A tug's bumper skirt, about 38 kg, hangs under the deck at seven points. Between them a safety scanner looks out, so the skirt has to stay at a fixed distance from the deck. Please design the distance piece.

The deck's underside is 190 mm above the floor and the skirt plate's top face 120 mm. An M12 bolt comes up through a 13.5 mm hole in the 3 mm steel skirt plate, passes through your piece and screws into the deck. Tightened, it clamps with up to 40 kN. The edge of the scanner's view passes 27 mm from the centre of the nearest bolt.

Water from the floor reaches this place. At seven a tug we use 420 a year.

The length is given by the two faces: 190 − 120 = 70 mm. Both ends must be square and all pieces equally long, or the skirt plate is pulled out of flat. Turning does that easily, and 420 a year justify free-cutting steel, 11SMnPb30. It is zinc plated, 12 µm thick and passivated. Blackening would keep rust off only while it is oiled, and the floor's water washes the oil away. The zinc adds about 0.02 mm to the length, on all pieces alike. Deep in the bore it is thinner, but there the bolt's head and the clamped ends keep most of the water out.

The bore is 13.5 mm, clearance for M12, drilled half from each end.

The outside is 30 mm, a standard bar size. With a 1 mm chamfer on the outer edges, each end face has 473 mm². The bolt's 40 kN then press on the skirt plate with 85 MPa, well below the yield of mild steel. The radius of 15 mm also stays 12 mm clear of the scanner's view.

There is no thread in the piece: the bolt runs through into the deck.

The model, in build123d:

```python
"""Skirt spacer, zinc plated and passivated. z = 0 is its lower end, on the skirt plate, 120 mm above the floor."""

from build123d import *

ON = (Align.CENTER, Align.CENTER, Align.MIN)
CLEAR = {3: 3.4, 4: 4.5, 5: 5.5, 6: 6.6, 8: 9, 10: 11, 12: 13.5, 16: 17.5}
DECK_Z = 190
SKIRT_TOP = 120
SPACER_D, SPACER_L = 30, DECK_Z - SKIRT_TOP


def disc(diameter, z0, z1, mode=Mode.ADD, at=Pos()):
    with Locations(at * Pos(0, 0, z0)):
        Cylinder(diameter / 2, z1 - z0, align=ON, mode=mode)


with BuildPart() as spacer:
    disc(SPACER_D, 0, SPACER_L)
    chamfer(spacer.edges().filter_by(GeomType.CIRCLE), 1)
    disc(CLEAR[12], 0, SPACER_L, Mode.SUBTRACT)

result = spacer.part
```
